- Soft liner of a DN80 wafer butterfly valve. It seals the shut disc against 16 bar from either side, and the valve against both pipe flanges without gaskets.
- Sizes run from the disc's centre, where the pipe and stem axes cross.
- Body: a land of 90 mm bore, 36 mm wide, centred on the disc. On each side a 106 mm recess runs out to the body's face. The faces are 46 mm apart, and the pipe flanges close onto them.
- Disc: 79.2 mm across, with a rounded rim. Its flat hub ends, 23 mm across, turn 38 mm above and below the pipe axis.
- Stem: 14 mm, upright through the liner at top and bottom. Water must not follow it.
- Breaking the disc free may take about 29 N m.
- It is folded in by hand and changed on site.
- Water, 2 to 95 °C.
- 6,000 a year.

One ring has to seal disc, stem and pipe flanges, so it is moulded in EPDM, which stands hot water.

- **Bore:** 78 mm squeezes the disc's rim by 0.6 mm a side, 10% of the 6 mm of rubber. More squeeze would cost torque.
- **Flanges:** they hook round the body's land, so the turning disc cannot drag the liner out. At 48 mm overall they stand 1 mm proud of each body face, and the pipe flanges press them flush.
- **Outside:** 103 mm leaves a 1.5 mm gap in the recess. Rubber does not compress, so it needs somewhere to go.
- **Faces:** they fall toward the bore, so less rubber is pushed at the disc.
- **Hub flats:** they lie 37.2 mm from the axis and are squeezed 0.8 mm. On the plain bore, 39 mm out, the hub end's middle would stand 1 mm clear and leak.
- **Stem holes:** 13.2 mm, tight on the 14 mm stem.

The model, in CadQuery:

```python
"""Seat."""

import cadquery as cq

SIDES = (-1, 1)
FACE_TO_FACE = 46  # EN 558 series 20
LAND_D, LAND_W = 90, 36  # the seat's flanges hook round this land
SEAT_D, SEAT_W, SEAT_BORE, SEAT_LEAD, SEAT_FLAT = 103, 48, 78, 2.5, 37.2  # as moulded, before anything squeezes it
STEM_D = 14
HUB_END_D = 23

# half of the outline, as (place along the axis, radius)
half = [
    (LAND_W / 2, LAND_D / 2),
    (LAND_W / 2, SEAT_D / 2),
    (SEAT_W / 2, SEAT_D / 2 - 0.5),
    (SEAT_W / 2, LAND_D / 2 + 1),
    (FACE_TO_FACE / 2 + 0.2, SEAT_BORE / 2 + SEAT_LEAD),  # the face falls toward the bore
    (SEAT_W / 2 - 2 * SEAT_LEAD, SEAT_BORE / 2),
]
outline = half + [(-place, r) for place, r in half[::-1]]

profile = cq.Face.makeFromWires(cq.Workplane("XY").polyline(outline).close().val())
corners = [v for v in profile.Vertices() if abs(v.X) > FACE_TO_FACE / 2]  # the three outer corners on each side
profile = profile.fillet2D(1.5, corners)

seat = cq.Workplane("XY").add(profile.outerWire()).toPending().revolve(360, (0, 0, 0), (1, 0, 0))

for s in SIDES:  # flats on which the hub ends seal
    seat = seat.union(
        cq.Workplane("XY")
        .workplane(offset=s * SEAT_FLAT)
        .circle((HUB_END_D + 3) / 2)
        .extrude(s * (SEAT_BORE / 2 + 1 - SEAT_FLAT))
    )

seat = seat.cut(
    cq.Workplane("XY").circle(STEM_D / 2 - 0.4).extrude(SEAT_D / 2, both=True)
)  # tight on the stem

result = seat
```
